Under the innermost stage of a telescopic arm runs the camera's cable. It needs a channel that goes in and out with the stage.

- The stage is a tube 32 mm wide. Its flat underside has three pilot holes for 2.9 mm thread-forming screws, on the centre line, 20, 170 and 320 mm from the channel's head end.
- At the head end a plug cover begins; 420 mm behind it stands the cable's clamp. The channel fills the space between them.
- The cable is 3.5 mm thick. It should lie in waves, to give about 28 mm of slack at its plug.
- The plug, 10 mm thick, must pass through when the cable is changed.
- When the arm closes, a cover's floor lies 25 mm below the stage's underside.
- The outside slides through a felt wiper. No load but the cable. 60 a year.

Because its outside runs through a wiper, the channel has to be smooth, closed and as wide as the stage above it. Rectangular aluminium tube, 32 × 22 × 2 mm, is all that at once. It is sawn to 420 mm, drilled and powder coated white.

The height of 22 mm leaves 3 mm over the cover's floor. Inside there are 28 × 18 mm, so the 10 mm plug goes through under the screw heads.

The width also makes the slack. A cable that swings 10.5 mm to either side every 50 mm gains √(50² + 21²) - 50 = 4.2 mm a time; seven such runs give close to 30, a little less with rounded bends.

Three screws go up through 3.4 mm holes in the top wall. Below each, a 6.5 mm hole in the bottom lets screw and driver in.

The model, in build123d:

```python
"""Cable duct, drawn in its place on the arm: its head end is at x = -790 and its clamp end at x = -370.
The stage's underside is z = 55, with z up; the centre line is y = 0."""

from functools import cache
from build123d import *

BEAM_LOW = 117
GUIDE_H = 13
MIDDLE_T = 6
MIDDLE_TOP = BEAM_LOW - GUIDE_H
MIDDLE_CEILING = MIDDLE_TOP - MIDDLE_T
STAGE_W = 32
STAGE_H = 30
STAGE_WALL = 2
STAGE_TOP = MIDDLE_CEILING - GUIDE_H
STAGE_LOW = STAGE_TOP - STAGE_H
DUCT_X, DUCT_H, DUCT_SCREW_X = (-790, -370), 22, (-770, -620, -470)
DUCT_LOW = STAGE_LOW - DUCT_H
CLEAR = {3: 3.4, 4: 4.5, 5: 5.5, 6: 6.6, 8: 9, 12: 13.5}
X = (1, 0, 0)
Z = (0, 0, 1)
NZ = (0, 0, -1)
DOWN = (Align.CENTER, Align.CENTER, Align.MAX)
CUT = Mode.SUBTRACT


def seat(at, way=Z, x=None):
    """A place whose z points along way; a screw's head lies on that side."""
    return Location(Plane(at, x_dir=x or (Z if abs(way[2]) < 0.5 else X), z_dir=way))


def seats(points, z, way=Z):
    return [seat((x, y, z), way) for x, y in points]


def drill(places, d, depth, start=0, mode=CUT):
    with Locations(*[p * Pos(0, 0, -start) for p in places]):
        Cylinder(d / 2, depth, align=DOWN, mode=mode)


def outline(points, radius=0, inset=0):
    """A polygon's face with rounded corners, set in all round."""
    turning = sum(a[0] * b[1] - a[1] * b[0] for a, b in zip(points, points[1:] + points[:1]))
    with BuildSketch() as sketch:
        Polygon(*(points if turning > 0 else points[::-1]), align=None)
        if radius:
            fillet(sketch.vertices(), radius)
        if inset:
            offset(amount=-inset)
    return sketch.face()


def corners(x0, x1, y0, y1):
    return [(x0, y0), (x1, y0), (x1, y1), (x0, y1)]


def across_x(face, x0, x1, mode=Mode.ADD):
    """Extrudes a (y, z) outline from x0 to x1."""
    extrude(Plane.YZ.offset(x0) * face, amount=x1 - x0, dir=X, mode=mode)


DUCT_SCREWS = seats([(x, 0) for x in DUCT_SCREW_X], STAGE_LOW - STAGE_WALL, NZ)


def box_tube(xs, low, high):
    across_x(outline(corners(-STAGE_W / 2, STAGE_W / 2, low, high)), *xs)
    across_x(outline(corners(-STAGE_W / 2, STAGE_W / 2, low, high), inset=STAGE_WALL), *xs, CUT)


@cache
def make_cable_duct():
    with BuildPart() as duct:
        box_tube(DUCT_X, DUCT_LOW, STAGE_LOW)
        drill(DUCT_SCREWS, CLEAR[3], STAGE_WALL)
        drill(DUCT_SCREWS, 6.5, STAGE_WALL, STAGE_WALL - DUCT_H)
    return duct.part


result = make_cable_duct()
```
